Two of these swing out on an air motor's shaft and push a valve sleeve rearward against a spring: together they must reach 17 N at 10,800 rpm, and 2,000 are needed a year. Each turns on a 1.5 mm pin, 10.8 mm from the shaft's axis, in a slot 2.5 mm wide whose floor is at 5.1 mm radius; measured from the pin, the sleeve's tongue offers its front face 1.5 mm ahead, between 5.4 and 7.5 mm radius, and has to move 1.8 mm back. Sleeve and spring fill the space within 7.5 mm radius behind that face, a fixed plate stands 4.5 mm ahead of the pin, a fixed bore of 14.3 mm radius surrounds everything to 11.5 mm behind it, and oiled air flows past.

The push has to come from a very small mass, so the shape is worked back from the force. Most of the metal lies in an arm reaching 10.5 mm behind the pin, with a toe 4.2 mm inward of it. The weight is about 0.88 g, centred 9.7 mm from the axis and 3.3 mm behind the pin. At 1,131 rad/s that gives 0.00088 x 0.0097 x 1,131² = 10.9 N, and at the toe 10.9 x 3.3 / 4.2 = 8.6 N. Two make 17 N.

A flat outline suits laser cutting from 42CrMo4 sheet. The pivot hole is then reamed to 1.55 mm, the faces are ground to 2.4 mm for the 2.5 mm slot, and the piece is nitrided against wear at pin and toe.

The toe is rounded to 0.8 mm, so it rolls and slides on the tongue as the weight turns through 23 degrees. A hollow with 1.6 mm fillets between toe and arm clears the sleeve. Fully out, the arm stays more than 0.5 mm inside the fixed bore.

The part in FreeCAD (millimetres):

```python
"""Governor weight. The pivot is the origin, and x points outward."""

import FreeCAD as App
import Part
from FreeCAD import Vector

PLAY = 0.1
PIVOT_HOLE = 1.55
FORK_W = 2.5
WEIGHT_T, WEIGHT_FILLET, TOE_R, TOE = FORK_W - PLAY, 1.6, 0.8, (-4.2, -2.3)  # outward and rearward of the pivot
WEIGHT_NECK = [(-1.6, 2.5), (-1.6, TOE[1] + TOE_R)]
WEIGHT_OUTLINE = [(TOE[0], TOE[1] - TOE_R), (-1, TOE[1] - TOE_R), (1.7, -1), (1.7, 3.4), (-1.3, 10.5), (-3.2, 10.5),
                  (-3.2, 4.5), *WEIGHT_NECK, (TOE[0], TOE[1] + TOE_R)]

points = [Vector(x, -WEIGHT_T / 2, z) for x, z in WEIGHT_OUTLINE]
toe = Part.Arc(points[-1], Vector(TOE[0] - TOE_R, -WEIGHT_T / 2, TOE[1]), points[0])
outline = Part.Wire(Part.makePolygon(points).Edges + [toe.toShape()])
weight = Part.Face(outline).extrude(Vector(0, WEIGHT_T, 0))

neck = [e for e in weight.Edges
        if any(e.CenterOfMass.distanceToPoint(Vector(x, 0, z)) < 1e-4 for x, z in WEIGHT_NECK)]
weight = weight.makeFillet(WEIGHT_FILLET, neck)
weight = weight.cut(Part.makeCylinder(PIVOT_HOLE / 2, WEIGHT_T + 2, Vector(0, -WEIGHT_T / 2 - 1, 0), Vector(0, 1, 0)))

result = weight
Part.show(result)
```
